Guests should see a robot's red LED eyes glow, but not the circuit board behind them. Design the cover that does this.

The face is a curved shell on a nearly upright plane. Measure upward along that plane from its lower reference line, and forward from the plane. At eye height the shell is 201 mm wide at the plane and bulges about 65 mm forward. Its window is 164 x 100 mm, centred 120 mm up. Two joints show and should disappear: one across the face at 65 mm up, and a 0.8 mm gap on either side of the eyes, where the face meets the head at the plane. Behind the plane the head goes on widening for at least 30 mm. A felt hat is held on the crown by a hook-and-loop dot; at the sides its brim comes down to about 178 mm up.

There is no load beyond wiping. Staff must be able to take the cover off forward to reach the board, and put it back without marks. Quantity: 300 a year.

Smoked acrylic lets the lit LEDs through and keeps the unlit board dark. A sheet formed hot over a mould of the face gives the curve with one simple tool, and 2 mm is enough for a piece that is only wiped.

The visor is one band, from 63 to 180 mm up. The window spans 70 to 170 mm, so the band laps it by 7 mm below and 10 mm above. The lower edge also hides the joint at 65 mm.

At the sides it wraps 22 mm behind the plane and covers the gap between face and head. The head is still widening there, so the visor doesn't hook behind it and comes off straight forward. The hat must be lifted off first, as its brim laps the visor's top edge by about 2 mm at the sides.

It follows the face at a distance of 0.2 mm. That is room for thin peelable tape, which needs no holes and lets go when the board must be reached.

CAD program (CadQuery, mm):

```python
"""Visor. In the result x runs across the face, y up along its plane from the lower reference line, and z forward from the plane."""

import math
import cadquery as cq

HEAD_Z = 1230
CROWN_Z = 1486
HEAD = [
    (HEAD_Z, 60, 0, 114, 57, 2, 2),
    (1239, 61, -5, 115, 57, 2, 2),
    (1252, 69, -27, 119, 54, 2.2, 2),
    (1276, 85, -47, 131, 52, 2.4, 2),
    (1311, 100, -57, 150, 54, 2.6, 2.1),
    (1361, 104, -59, 162, 58, 2.7, 2.1),
    (1401, 99, -50, 160, 60, 2.5, 2.1),
    (1436, 83, -31, 145, 60, 2.2, 2.1),
    (1464, 57, -3, 119, 59, 2, 2),
    (1480, 31, 25, 91, 58, 2, 2),
    (CROWN_Z, 12, 46, 70, 58, 2, 2),
]
SEAM_Y, SEAM_Z, SEAM_TILT = -14, 1246, 10
VISOR_LOW = 63
VISOR_TOP = 180
VISOR_BACK = -22
VISOR_GAP = 0.2
VISOR_T = 2
FACE_PROUD = 0.8


def even(rows, count):
    """So many rows at even steps, on curves that pass through the given rows and never overshoot them."""
    steps = [math.dist(a[:4], b[:4]) ** 0.7 for a, b in zip(rows, rows[1:])]
    rates = [[(v - u) / h for u, v in zip(a, b)] for a, b, h in zip(rows, rows[1:], steps)]
    slopes = [rates[0], *([2 * p * q / (p + q) if p * q > 0 else 0 for p, q in zip(a, b)] for a, b in zip(rates, rates[1:])), rates[-1]]
    out = []
    for i in range(count):
        s, k = i * sum(steps) / (count - 1), 0
        while k < len(steps) - 1 and s > steps[k]:
            s, k = s - steps[k], k + 1
        t, h = s / steps[k], steps[k]
        out.append([(1 + 2 * t) * (1 - t) ** 2 * a + t * (1 - t) ** 2 * h * p + t * t * (3 - 2 * t) * b + t * t * (t - 1) * h * q for a, b, p, q in zip(rows[k], rows[k + 1], slopes[k], slopes[k + 1])])
    return out


def oval(front, back, count=32):
    """Points round a unit oval, with its fullness in front (-y) and behind."""
    for k in range(count):
        c, s = math.cos(math.tau * k / count), math.sin(math.tau * k / count)
        n = back if s > 0 else front
        r = (abs(c) ** n + abs(s) ** n) ** (-1 / n)
        yield r * c, r * s


def upright(rows, count):
    return [[cq.Vector(half * c, mid + s * (back - mid if s > 0 else mid - front), z) for c, s in oval(n, m)] for z, half, front, back, mid, n, m in even(rows, count)]


def inset(rings, wall):
    """The rings moved square to their skin, inward by wall or outward if it is negative; the first and the last stay flat."""
    out, n, last = [], len(rings[0]), len(rings) - 1
    for i, ring in enumerate(rings):
        before, after = rings[max(i - 1, 0)], rings[min(i + 1, last)]
        points = [p - (ring[(k + 1) % n] - ring[k - 1]).cross(after[k] - before[k]).normalized() * wall for k, p in enumerate(ring)]
        if i in (0, last):
            across = (ring[0] - ring[n // 2]).cross(ring[n // 4] - ring[3 * n // 4]).normalized()
            middle = sum(points, cq.Vector()) * (1 / n)
            points = [p - across * (p - middle).dot(across) for p in points]
        out.append(points)
    return out


def skin(rings, wall=0):
    """A smooth solid, lofted through rings of points."""
    return cq.Solid.makeLoft([cq.Wire.assembleEdges([cq.Edge.makeSpline(ring, periodic=True, parameters=list(range(len(ring) + 1)))]) for ring in inset(rings, wall)])


def seen_from(place, rings):
    """The rings in the coordinates of a piece that stands at place."""
    plane = cq.Plane(place)
    return [[plane.toLocalCoords(p) for p in ring] for ring in rings]


HEAD_RINGS = upright(HEAD, 30)
SEAM = cq.Location((0, SEAM_Y, SEAM_Z), (90 - SEAM_TILT, 0, 0))  # between head and face
FACE_RINGS = seen_from(SEAM, HEAD_RINGS)


def face_skin(inward=0):
    return skin(FACE_RINGS, inward - FACE_PROUD)


low = VISOR_LOW
top = VISOR_TOP
inward = -VISOR_GAP - VISOR_T
wall = VISOR_T
back = VISOR_BACK

band = (
    cq.Workplane(obj=face_skin(inward))
    .intersect(
        cq.Workplane("XY", origin=(0, (low + top) / 2, back))
        .box(300, top - low, 150, centered=(True, True, False))
    )
    .cut(cq.Workplane(obj=face_skin(inward + wall)))
)

result = band
```
